- Needed: 3,000 a year, for an excavator's planetary gearbox.
- Job: take torque from a planet carrier and drive the next stage's planets below it.
- Datum: the lower end face (z = 0) and the axis.
- Next stage's planets: need 22 teeth, module 4, 25 degrees, no profile shift, 96 mm tips, 0.4 mm of backlash, from z = 0 to 80.
- Carrier: its hub fills z = 80 to 120. The internal spline has the same tooth form with 0.3 mm of play, 82 mm across its tooth tips and 91 mm across its roots. The hub must be held both ways along the axis.
- Above the hub: a round recess 128 mm across. Stay below z = 129.5.
- A 45 mm shaft passes through.
- Torque: 3,000 N m lasting, 8,000 N m rare shock, reversing.
- Bath of SAE 90 oil, up to 90 °C.

Gear and spline share one tooth form, so the hob can run straight through all 129 mm. Only the tips differ: 96 mm on the gear and 88 mm in the hub. The step between them is the lower stop, and it bears on the hub outside the 91 mm spline roots.

The upper stop is a DIN 471 circlip, 88 × 3. Its groove starts at z = 120.2; with the ring's own play, the hub can move 0.35 mm. At 84.5 mm across, the groove cuts the tooth tips and leaves the 78 mm root body whole.

The bore is 50 mm, opening to 55 mm over the lower 85 mm. Where the full torque enters the gear, the body is 78 mm outside and 55 mm inside: 8,000 N m / 70,100 mm³ = 114 MPa in shear.

The teeth need a hard skin over a tough core, hence a 16MnCr5 forging, carburised after hobbing. Its end faces are ground.

CAD program (FreeCAD, mm):

```python
"""Sun."""

from math import acos, cos, degrees, pi, radians, sin, sqrt, tan

import FreeCAD as App
import Part
from FreeCAD import Vector

PLANET = {"module": 4, "teeth": 20, "pressure_angle": 25, "shift": 0.25, "backlash": 0.3}
SUN = {**PLANET, "teeth": 22, "shift": 0, "backlash": 0.4}
DEDENDUM, ROOT_ROUND = 1.25, 0.25  # in modules
EDGE = 0.5  # broken edges
SUN_BORE, SPLINE_D = 50, 88
SUN_D, SUN_FACE, SUN_CHAMFER, SHOULDER_R = 96, 80, 2, 1  # full teeth behind the carrier
SPLINE_L, SUN_END = 40, 9  # its length in the carrier's spline and beyond it
SUN_L = SUN_FACE + SPLINE_L + SUN_END
REAR_BORE, REAR_DEPTH = 55, 85  # the bore is wider at the gear end
END_PLAY = 0.2  # from the floor of the recess to the circlip's groove
SUN_CLIP = {"groove": 84.5, "groove_w": 3.15}
GROOVE_Z = SUN_FACE + SPLINE_L + END_PLAY


def polar(r, angle):
    return Vector(r * cos(radians(angle)), r * sin(radians(angle)), 0)


def half_tooth(r, module, teeth, pressure_angle, shift, backlash):
    """Degrees from the middle of a tooth to its involute flank at radius r."""
    a = radians(pressure_angle)
    b = acos(module * teeth / 2 * cos(a) / r)
    return degrees((pi / 2 + 2 * shift * tan(a) - backlash / module) / teeth + tan(a) - a - tan(b) + b)


def spline(points):
    curve = Part.BSplineCurve()
    curve.interpolate(points)
    return curve.toShape()


def toothed(gear, tip_d):
    """The outline of a spur gear with rounded roots; one tooth points along +x."""
    pitch = 360 / gear["teeth"]
    root = gear["module"] * (gear["teeth"] / 2 + gear["shift"] - DEDENDUM)
    foot, tip = root + ROOT_ROUND * gear["module"], tip_d / 2
    flank = [(r, half_tooth(r, **gear)) for r in (foot + (tip - foot) * k / 5 for k in range(6))]
    outline = []
    for at in (k * pitch for k in range(gear["teeth"])):
        rise = [polar(r, at - half) for r, half in flank]
        fall = [polar(r, at + half) for r, half in reversed(flank)]
        next_foot = polar(foot, at + pitch - flank[0][1])
        outline += [
            spline(rise),
            Part.Arc(rise[-1], polar(tip, at), fall[0]).toShape(),
            spline(fall),
            Part.Arc(fall[-1], polar(root, at + pitch / 2), next_foot).toShape(),
        ]
    return Part.Wire(outline)


def section(*places):
    """A line through these diameters and heights, in the XZ plane."""
    return Part.makePolygon([Vector(d / 2, 0, z) for d, z in places])


teeth = Part.Face(toothed(SUN, SUN_D)).extrude(Vector(0, 0, SUN_L))

outside = section(
    (REAR_BORE, REAR_DEPTH - SHOULDER_R),
    (REAR_BORE, EDGE),
    (REAR_BORE + 2 * EDGE, 0),
    (SUN_D - 2 * SUN_CHAMFER, 0),
    (SUN_D, SUN_CHAMFER),
    (SUN_D, SUN_FACE),
    (SPLINE_D + 2 * SHOULDER_R, SUN_FACE),
)
inside = section(
    (SPLINE_D, SUN_FACE + SHOULDER_R),
    (SPLINE_D, GROOVE_Z),
    (SUN_CLIP["groove"], GROOVE_Z),
    (SUN_CLIP["groove"], GROOVE_Z + SUN_CLIP["groove_w"]),
    (SPLINE_D, GROOVE_Z + SUN_CLIP["groove_w"]),
    (SPLINE_D, SUN_L - EDGE),
    (SPLINE_D - 2 * EDGE, SUN_L),
    (SUN_BORE + 2 * EDGE, SUN_L),
    (SUN_BORE, SUN_L - EDGE),
    (SUN_BORE, REAR_DEPTH),
    (REAR_BORE - 2 * SHOULDER_R, REAR_DEPTH),
)
sag = SHOULDER_R * (1 - sqrt(0.5))  # from the sharp corner to the middle of its fillet, along x and z
shoulder = Part.Arc(
    Vector(SPLINE_D / 2 + SHOULDER_R, 0, SUN_FACE),
    Vector(SPLINE_D / 2 + sag, 0, SUN_FACE + sag),
    Vector(SPLINE_D / 2, 0, SUN_FACE + SHOULDER_R),
).toShape()
bore_step = Part.Arc(
    Vector(REAR_BORE / 2 - SHOULDER_R, 0, REAR_DEPTH),
    Vector(REAR_BORE / 2 - sag, 0, REAR_DEPTH - sag),
    Vector(REAR_BORE / 2, 0, REAR_DEPTH - SHOULDER_R),
).toShape()

profile = Part.Face(Part.Wire(outside.Edges + [shoulder] + inside.Edges + [bore_step]))
# start the turn between two teeth, so that the seam splits none of them
profile = profile.rotated(Vector(0, 0, 0), Vector(0, 0, 1), 180 / SUN["teeth"])
sun = profile.revolve(Vector(0, 0, 0), Vector(0, 0, 1), 360)

result = sun.common(teeth)
Part.show(result)
```
